- In a painting robot's wrist, this part turns the hand that holds a 4 kg gun. Peak torque is 13.5 N m, both ways.
- Datum: the point where the gear axes cross; z runs toward the hand.
- Drive: a mitre gear with an 18 mm hexagon bore, its back at z = 42, then a shim 20 x 28 x 0.5 that sets its mesh.
- Support: two ball bearings 20 x 37 x 9, from z = 42.5 to 51.5 and from 78 to 87.
- Output: a housing with a 43 mm bore from z = 88 to an inner shoulder at 107.4. Four M4 countersunk screws at z = 95 come in from the side and draw it on.
- Through the middle runs another shaft, 10 mm, in two needle bearings 10 x 14 x 10. Thrust washers limit the length to z = 27.6 at the gear end.
- Quantity: 50 a year.

One hollow shaft has to link gear and hand while a second shaft turns inside it. I turn it from 42CrMo4 and grind the seats, as bearings sit both on it and in it.

From the gear end it has an 18 mm hexagon up to 42.5 mm, and a 20 mm seat for both bearings. The shim slips over the hexagon and rests on the inner ring of the first bearing, which takes the gear's thrust. A 25 mm collar, 1 mm long, stops the front bearing. Then comes a 43 mm head, 19.4 mm long, which fills the housing up to its shoulder.

The head is thick enough for four radial M4 threads, 8 mm deep, that stay clear of the bore.

Inside, 14 mm seats, 10 mm deep, take the needle bearings; between them the bore is 12 mm. The weakest place is the hexagon over such a seat. As an 18 mm tube with a 14 mm bore it sees 13.5 N m / 726 mm³ = 19 MPa.

CAD program (CadQuery, mm):

```python
"""Yaw shaft. The hollow shaft that turns the hand; its head carries the hand's housing"""

import math
import cadquery as cq

PLAY = 0.04
TIGHT = 0.012
EDGE = 0.5
FLAT_PLAY = 0.08
PITCH = {4: 0.7}
FLATS = {20: (18, 6)}
WRIST_NECK = 135
NECK_END = 87
SHIM = 0.5
THRUST_T = 1
END_PLAY = 0.1
BIG_MITRE_SHOULDER = 42 + SHIM  # from the apex: the shoulder of its shaft
SMALL_MITRE_THRUST = 26 + SHIM + THRUST_T + END_PLAY  # from the apex: the end of the tube that the shaft runs in
BALL_B_SEAT = 43
BALL_SCREW_Z = 7


def taps(body, r, z, angles, m, depth):
    """Blind threads, with the core hole three pitches deeper."""
    seat = cq.Workplane("YZ", origin=(r, 0, z))
    thread = seat.circle(m / 2).extrude(-depth)
    core = seat.circle((m - PITCH[m]) / 2).extrude(-(depth + 3 * PITCH[m]))
    tool = thread.union(core)
    for a in angles:
        body = body.cut(tool.rotate((0, 0, 0), (0, 0, 1), a))
    return body


def flats(body, d, z0, z1):
    """The hexagon on a shaft's end."""
    size, count = FLATS[d]
    tool = (
        cq.Workplane("XY", origin=(0, 0, z0))
        .circle(d)
        .polygon(count, (size - FLAT_PLAY) / math.cos(math.pi / count))
        .extrude(z1 - z0)
    )
    return body.cut(tool)


BALL_SCREWS = (45, 135, 225, 315)

start, end = SMALL_MITRE_THRUST, WRIST_NECK - SMALL_MITRE_THRUST
journal = (20 - PLAY) / 2
neck = (20 + TIGHT) / 2
head = (BALL_B_SEAT - PLAY) / 2

shaft = (
    cq.Workplane("XZ")
    .polyline([
        (journal - EDGE, start),
        (journal, start + EDGE),
        (journal, BIG_MITRE_SHOULDER),
        (neck, BIG_MITRE_SHOULDER),
        (neck, NECK_END),
        (25 / 2, NECK_END),
        (25 / 2, NECK_END + 1),
        (head - EDGE, NECK_END + 1),
        (head, NECK_END + 1 + EDGE),
        (head, end - EDGE),
        (head - EDGE, end),
        (14 / 2 + EDGE, end),
        (14 / 2, end - EDGE),
        (14 / 2, end - 10),
        (12 / 2, end - 10),
        (12 / 2, start + 10),
        (14 / 2, start + 10),
        (14 / 2, start + EDGE),
        (14 / 2 + EDGE, start),
    ])
    .close()
    .revolve(360, (0, 0, 0), (0, 1, 0))
)
shaft = flats(shaft, 20, start, BIG_MITRE_SHOULDER)
shaft = taps(shaft, BALL_B_SEAT / 2, NECK_END + 1 + BALL_SCREW_Z, BALL_SCREWS, 4, 8)

result = shaft
```
